Between the shoulder and elbow gear cases of a robot arm we need a hollow link, 400 mm long. It houses both motors and carries 120 Nm of bending at the shoulder end, falling to 90 Nm at 259 mm.

Distances run from the shoulder end. Each case has a spigot 35.6 mm square, with M5 threads and 6 mm dowels on both side faces, 13 mm above and below the middle. At the shoulder their rows are at 12 and 50 mm, at the elbow at 377 and 391 mm. In each row one place is a thread and the other a dowel: the thread is the upper one at 12 and 391 mm, and the lower one at 50 and 377 mm. No play is allowed at the joints.

The motors, 35 mm across their flanges, fill 63 to 199 mm and 245 to 365 mm. A 12 mm cross rod for gas springs passes between them. Two motor leads, in grommets for 11 mm holes, leave through the top at 259 mm, 9 mm each side. A cover's M3 screw enters the top at 389 mm. Used in rain. 120 a year.

Square spigots and round motors both fit a stock box section, so I saw it from 40 mm square 6061 tube with 2 mm walls. That leaves 36 mm inside, 0.4 mm over the spigots. Sawing and drilling are all it needs before powder coating. The coat, about 0.07 mm thick, would close the rod's hole and the dowels' holes too far, so the rod's is plugged for it and the dowels' are reamed after it.

The dowel holes are reamed to 5.98 mm with the spigots in place. The dowels then carry the bending without play, and the screws, in 5.5 mm holes, only hold the walls against the spigot.

The rod's 12.1 mm hole is at 237 mm, at mid-height, where bending stress is least. It clears the elbow's motor by 2 mm. The lead holes cost more, since they take 22 mm out of the top wall; there 90 Nm gives about 38 MPa. The first row at the shoulder sees about the same, far below the alloy's yield.

The model, in CadQuery:

```python
"""Upper arm tube. X runs along it from the shoulder's axis, which lies 57 mm before the tube's shoulder end; Y is up."""

import cadquery as cq

CLEARANCE = {2.5: 2.9, 3: 3.4, 4: 4.5, 5: 5.5, 6: 6.6, 8: 9}

SMALL_GROMMET_HOLE = 11
TUBE = 40
TUBE_T = 2
SPIGOT_SCREW_Y, SPIGOT_PIN = 13, 6


class Gearbox:
    def __init__(self, radius, rows):  # rows: of screws and pins
        self.radius = radius
        self.screws = list(zip(rows, (SPIGOT_SCREW_Y, -SPIGOT_SCREW_Y)))  # from the tube's middle
        self.pins = [(x, -y) for x, y in self.screws]


ELBOW_BOX = Gearbox(43, (52, 66))
SHOULDER_BOX = Gearbox(57, (69, 107))
STRUT_ALONG = 294
STRUT_ROD = 12
UPPER_ARM = 500
DRIVER_HOLE = 316
DRIVER_SCREW = 446
DRIVER_LEADS = [(DRIVER_HOLE, 9), (DRIVER_HOLE, -9)]
UP = cq.Workplane("XY", origin=(0, 0, TUBE / 2))
AHEAD = cq.Workplane("XZ", origin=(0, TUBE / 2, 0))


def box_tube(size, start, end):
    """A length of box section along X."""
    section = cq.Workplane("YZ", origin=(start, 0, 0))
    bore = section.rect(size - 2 * TUBE_T, size - 2 * TUBE_T).extrude(end - start)
    return section.rect(size, size).extrude(end - start).edges("|X").fillet(TUBE_T).cut(bore)


def spigot_holes(tube, g, axis, way):
    """In a tube, for the gear case at x = axis. The pins' holes are reamed with the spigot in place, so that the joint has no play."""
    for spots, d in ((g.screws, CLEARANCE[5]), (g.pins, SPIGOT_PIN - 0.02)):
        places = [(axis + way[0] * x, way[1] * y) for x, y in spots]
        tube = tube.copyWorkplane(UP).pushPoints(places).hole(d)
    return tube


tube = box_tube(TUBE, SHOULDER_BOX.radius, UPPER_ARM - ELBOW_BOX.radius)
tube = spigot_holes(tube, SHOULDER_BOX, 0, (1, 1))
tube = spigot_holes(tube, ELBOW_BOX, UPPER_ARM, (-1, 1))
tube = tube.copyWorkplane(UP).pushPoints([(STRUT_ALONG, 0)]).hole(STRUT_ROD + 0.1)
tube = tube.cut(AHEAD.pushPoints(DRIVER_LEADS).circle(SMALL_GROMMET_HOLE / 2).extrude(TUBE_T))
tube = tube.cut(AHEAD.pushPoints([(DRIVER_SCREW, 0)]).circle(CLEARANCE[3] / 2).extrude(TUBE_T))

result = tube
```
